An 8 mm stainless rod slides 17 mm through the floor of a wastegate actuator and tilts 2.5° each way about a point on its axis 4.5 mm above a flat steel plate; this part steers it, unlubricated, at up to 120 °C, and lets air escape alongside. The plate is 1.5 mm thick with a 12.5 mm central hole, and carries two stud heads, 9.5 mm across and 1.8 mm high, 16.75 mm either side of the axis. A pressed spring seat rests on the guide 2 mm above the plate, loading it with up to 312 N between 9.4 and 17 mm radius, and leaves a pocket of 7.75 mm radius up to 7.2 mm above the plate. Yearly need: 100,000.

A rod that tilts would jam in a long bush, so the bore touches it only on a land 2 mm long, centred 4.5 mm up. Either side the bore opens at 5°, twice the tilt. The land is 8.3 mm across, and its 0.3 mm clearance is also the air's way out.

PA6-GF30, in a heat-stabilised grade, runs dry on stainless steel and doesn't rust. The 35 mm flange is 2 mm thick, which puts the spring seat at its height and clear of the stud heads. Two 10.5 mm notches pass those heads and keep the guide from turning. The flange carries 312 N at under 1 MPa, and this load clamps it, so it needs no fastener.

A 12.3 mm pilot, 1.3 mm long, centres it in the plate without reaching through. The 15 mm boss tapers slightly for release from the mould, and the bore, narrowest at the land, opens toward both mould halves.

CAD program (CadQuery, mm):

```python
"""Guide. Its pilot sits in the end plate; its flange fills the room beside the stud heads, and is clamped by the spring's load.
The bore opens either side of a short land so that the rod can rock; its clearance vents the spring room."""

from math import radians, tan
import cadquery as cq
from cadquery.selectors import RadiusNthSelector

STUD_X = 33.5 / 2
ROCK = 2.5  # degrees that the rod may tilt each way as it follows the lever
GUIDE_D, GUIDE_H, GUIDE_BORE, GUIDE_LAND, GUIDE_DRAFT = 15, 6.7, 8.3, 2, 0.1
FLANGE_D, FLANGE_T, NOTCH_D, PILOT_D, PILOT_L, LAND_Z = 35, 2, 10.5, 12.3, 1.3, 4.5  # of the guide


low, high, flare = LAND_Z - GUIDE_LAND / 2, LAND_Z + GUIDE_LAND / 2, tan(radians(2 * ROCK))
guide = (
    cq.Workplane("XZ")
    .polyline([
        (GUIDE_BORE / 2, low),
        (GUIDE_BORE / 2 + (low + PILOT_L) * flare, -PILOT_L),
        (PILOT_D / 2, -PILOT_L),
        (PILOT_D / 2, 0),
        (FLANGE_D / 2, 0),
        (FLANGE_D / 2, FLANGE_T),
        (GUIDE_D / 2, FLANGE_T),
        (GUIDE_D / 2 - GUIDE_DRAFT, GUIDE_H),
        (GUIDE_BORE / 2 + (GUIDE_H - high) * flare, GUIDE_H),
        (GUIDE_BORE / 2, high),
    ])
    .close()
    .revolve(360, (0, 0, 0), (0, 1, 0))
)

# pilot's end and root, then the guide's foot and rim
guide = guide.faces("<Z").edges(RadiusNthSelector(-1)).fillet(0.4)
guide = guide.faces("|Z").faces("<Z[-2]").edges(RadiusNthSelector(0)).fillet(0.2)
guide = guide.faces("|Z").faces(">Z[-2]").edges(RadiusNthSelector(0)).fillet(1)
guide = guide.faces(">Z").edges().fillet(0.8)

notches = cq.Workplane("XY").polarArray(STUD_X, 0, 360, 2).circle(NOTCH_D / 2).extrude(GUIDE_H, both=True)

result = guide.cut(notches)
```
